- The moving table of a belt-driven axis: 25 kg at 5 m/s², 472 N peak belt force. 300 a year.
- Datum: table centre; z from the base's underside.
- Below: four guide blocks, 34 wide, tops at z 31.5, centres x ±46, y ±35, each with M4 threads on a 26 x 26 square.
- Above: payload face, z 95 at most; M8 at x ±25 and ±60, y ±65; 6 mm dowels at (-42.5, -65) and (42.5, 65).
- It runs in a channel 111 wide to z 38, then 89 wide, then a slot 72 wide from z 59.5 to 63.
- Belt, 30 wide: a holder 49.8 x 100 grips the upper strand, its seat at z 45; the lower strand passes at z 18 to 28.
- An 88 wide dust strip passes through at z 73, under screwed covers 108 wide.
- Strip guides screw to both ends: M3, y ±31, z 59.7.
- Sensor flag on the -y side at y -69; sensors reach z 63.5.
- Buffers, 15 diameter, strike the ends at y ±36.5, z 46.

Nearly every demand here is a cross-section that stays the same along x, so I extrude it in 6063, saw it and mill the ends to 153 mm. Milling also finishes the faces that locate something (sole, holder seat, ledges, sides and payload face) and cuts the side recesses and the passage's sunk ends.

From below, a 108 mm foot runs in the 111 mm channel, with shoulders that locate the blocks. An 86 mm waist follows, then a 70 mm neck with 1 mm each side in the slot. Inside, a trough holds the belt holder, and a 90 mm passage above it lets the strip through. A 34 mm tunnel clears the lower strand.

The block screws bear on 3 mm of foot. They go in through 8.2 mm holes from the top, before holder and covers hide them.

The payload face lies at z 82, which leaves a sunk ledge at z 78 for the covers. The M8 threads are blind, 12 mm deep, with 3 mm left below, so no screw can reach the sensors. The far side has a second flag pad, for sensors mounted there.

CAD program (CadQuery, mm):

```python
"""Carriage."""

import cadquery as cq


def mirrored(points):
    """The points, and their images on the other side of the first axis' zero."""
    return [(side * u, *rest) for side in (1, -1) for u, *rest in points]


def symmetric(half):
    """A closed outline from its right half."""
    return [*half, *[(-u, *rest) for u, *rest in reversed(half)]]


def grid(us, vs):
    return [(u, v) for v in vs for u in us]


def both(size, about=0):
    return (about - size, about + size)


PITCH = {3: 0.5, 4: 0.7, 5: 0.8, 6: 1, 8: 1.25, 16: 1.5}
CORE = {3: 2.5, 4: 3.3, 5: 4.2, 6: 5, 8: 6.8}
CLEAR = {3: 3.4, 4: 4.5, 5: 5.5, 6: 6.6, 8: 9}
THREAD = {3: 8, 4: 8, 5: 14, 6: 15}  # usual depth of a blind thread
RUN_OUT = 3  # pitches drilled beyond a blind thread
EDGE = 0.3
RAIL_Y = 35
RAIL_Z = 7.5
BLOCK_W = 34
BLOCK_Z = (4.5, 24)
BLOCK_X = 46
BLOCK_HOLES = grid(both(13), both(13))
BLOCK_SCREWS = [(x + u, y + v) for x, y in grid(both(BLOCK_X), both(RAIL_Y)) for u, v in BLOCK_HOLES]
TABLE_L, TABLE_TOP, TABLE_BOTTOM, TABLE_R, TABLE_CHAMFER = 153, 82, 64.5, 4, 1
TABLE_W = 148
TABLE_END = TABLE_L / 2
SOLE, SOLE_W = RAIL_Z + BLOCK_Z[1], 2 * RAIL_Y + BLOCK_W  # on the blocks, between two shoulders
FOOT_W, FOOT_Z, ACCESS_D = 108, (28.5, 34.5), 8.2  # the blocks' screws bear on its top, and go in through the table
WAIST_W, WAIST_TOP, NECK_W = 86, 55, 70
TUNNEL_W, TUNNEL_TOP = 34, 33  # over the belt's return strand
TROUGH_W, TROUGH_FLOOR = 54, 46  # as extruded
HOLDER_SEAT_W, HOLDER_SEAT = 50, 45  # milled in the trough's floor
PASSAGE_W, PASSAGE_FLOOR = 90, 72  # for the sealing strip
STEP_X, STEP_FLOOR, STEP_R = 64, 69, 4.5
LEDGE_W, LEDGE = 109, 78  # carries caps and top cover
TABLE_TAPS, TABLE_THREAD, TABLE_RUN_OUT = grid((-60, -25, 25, 60), both(65)), 12, 2  # M8 for the payload; blind, so that no screw reaches the sensors
TABLE_DOWELS, TABLE_DOWEL_D, TABLE_DOWEL_DEPTH = [(-42.5, -65), (42.5, 65)], 6, 8  # H7, blind
RECESS_W, RECESS_TOP, RECESS_R = 30, 76.5, 3.2
RECESS_Y = 69
SIDE_Z = 68.5
FLAG_W, FLAG_TOP, FLAG_T, FLAG_R = 15, 73, 1.2, 3
FLAG_SCREWS = mirrored([(4.5, SIDE_Z)])
PAD_X = 4  # in the far recess, for the flag when the sensors are on that flank
PAD_Y, PAD_TAPS = RECESS_Y + FLAG_T, [(PAD_X + x, z) for x, z in FLAG_SCREWS]
HOLDER_THREAD = 9
CLAMP_SCREW_Y = 20
HOLDER_SCREWS = grid([0], both(CLAMP_SCREW_Y))
CAP_TONGUE = 13
LEDGE_SCREW_Y = 49.5
CAP_SCREWS = grid([-CAP_TONGUE / 2], both(LEDGE_SCREW_Y))
CAP_TAPS = mirrored([(TABLE_END + x, y) for x, y in CAP_SCREWS])
TOP_COVER_SCREWS = grid(both(BLOCK_X), both(LEDGE_SCREW_Y))
DEFLECTOR_SCREWS = mirrored([(31, 59.7)])


def outline(corners):
    """A polygon of corners (u, v) or (u, v, radius)."""
    points = [corner[:2] for corner in corners]
    sketch = cq.Sketch().polygon([*points, points[0]])
    for u, v, radius in (corner for corner in corners if any(corner[2:])):
        sketch = sketch.vertices(cq.selectors.NearestToPointSelector((u, v, 0))).fillet(radius).reset()
    return sketch


def tapped(body, face, points, size, depth=None, run_out=RUN_OUT):
    """Blind metric threads at their major diameter, over the rest of their core holes."""
    depth = depth or THREAD[size]
    drilled = depth + run_out * PITCH[size]
    return body.copyWorkplane(face).pushPoints(points).cboreHole(CORE[size], size, depth, drilled)


def carriage_section():
    """The extrusion."""
    shoulder, seat = SOLE_W / 2, HOLDER_SEAT_W / 2
    return symmetric([
        (TUNNEL_W / 2, TUNNEL_TOP, 1), (TUNNEL_W / 2, SOLE), (shoulder, SOLE), (shoulder, FOOT_Z[0]), (FOOT_W / 2, FOOT_Z[0], 0.5), (FOOT_W / 2, FOOT_Z[1], 1),
        (WAIST_W / 2, FOOT_Z[1], 0.8), (WAIST_W / 2, WAIST_TOP, 1), (NECK_W / 2, WAIST_TOP, 2), (NECK_W / 2, TABLE_BOTTOM, 1),
        (TABLE_W / 2, TABLE_BOTTOM), (TABLE_W / 2, TABLE_TOP), (LEDGE_W / 2, TABLE_TOP), (LEDGE_W / 2, LEDGE),
        (PASSAGE_W / 2, LEDGE), (PASSAGE_W / 2, PASSAGE_FLOOR), (TROUGH_W / 2, PASSAGE_FLOOR, 1), (TROUGH_W / 2, TROUGH_FLOOR, 0.8),
        (seat, TROUGH_FLOOR), (seat, HOLDER_SEAT)])


section = cq.Workplane("YZ").placeSketch(outline(carriage_section())).extrude(TABLE_END, both=True)
carriage = (
    cq.Workplane("XY")
    .box(TABLE_L, TABLE_W, TABLE_TOP, centered=(True, True, False))
    .edges("|Z").fillet(TABLE_R)
    .edges(">Z").chamfer(TABLE_CHAMFER)
    .intersect(section)
)

steps = (
    cq.Workplane("XY", origin=(0, 0, STEP_FLOOR))
    .pushPoints(mirrored([(TABLE_END, 0)]))
    .rect(2 * (TABLE_END - STEP_X), PASSAGE_W)
    .extrude(PASSAGE_FLOOR - STEP_FLOOR)
    .edges("|Z").fillet(STEP_R)
)
recesses = (
    cq.Workplane("XY", origin=(0, 0, (WAIST_TOP + RECESS_TOP) / 2))
    .pushPoints(grid([0], both((TABLE_W / 2 + RECESS_Y) / 2)))
    .box(RECESS_W, TABLE_W / 2 - RECESS_Y, RECESS_TOP - WAIST_TOP)
    .edges("|Y").fillet(RECESS_R)
)
pad = (
    cq.Workplane("XZ", origin=(PAD_X, PAD_Y, (TABLE_BOTTOM + FLAG_TOP) / 2))
    .rect(FLAG_W, FLAG_TOP - TABLE_BOTTOM)
    .extrude(PAD_Y - RECESS_Y)
    .edges("|Y and >Z").fillet(FLAG_R)
)
carriage = carriage.cut(steps).cut(recesses).union(pad)

table_top = cq.Workplane("XY", origin=(0, 0, TABLE_TOP))
ledge = cq.Workplane("XY", origin=(0, 0, LEDGE))
carriage = tapped(carriage, table_top, TABLE_TAPS, 8, TABLE_THREAD, TABLE_RUN_OUT)
carriage = (
    carriage.copyWorkplane(table_top)
    .pushPoints(TABLE_DOWELS)
    .cskHole(TABLE_DOWEL_D, TABLE_DOWEL_D + 2 * EDGE, 90, TABLE_DOWEL_DEPTH)
)
carriage = tapped(carriage, ledge, CAP_TAPS + TOP_COVER_SCREWS, 3)
carriage = tapped(carriage, cq.Workplane("XZ", origin=(0, -RECESS_Y, 0)), FLAG_SCREWS, 3)
carriage = tapped(carriage, cq.Workplane("ZX", origin=(0, PAD_Y, 0)), [(z, x) for x, z in PAD_TAPS], 3)
carriage = tapped(carriage, cq.Workplane("YZ", origin=(TABLE_END, 0, 0)), DEFLECTOR_SCREWS, 3)
carriage = tapped(carriage, cq.Workplane("ZY", origin=(-TABLE_END, 0, 0)), [(z, y) for y, z in DEFLECTOR_SCREWS], 3)
carriage = tapped(carriage, cq.Workplane("XY", origin=(0, 0, HOLDER_SEAT)), HOLDER_SCREWS, 5, HOLDER_THREAD)
carriage = (
    carriage.copyWorkplane(ledge)
    .pushPoints(BLOCK_SCREWS)
    .cboreHole(CLEAR[4], ACCESS_D, LEDGE - FOOT_Z[1], LEDGE - SOLE)
)

result = carriage
```
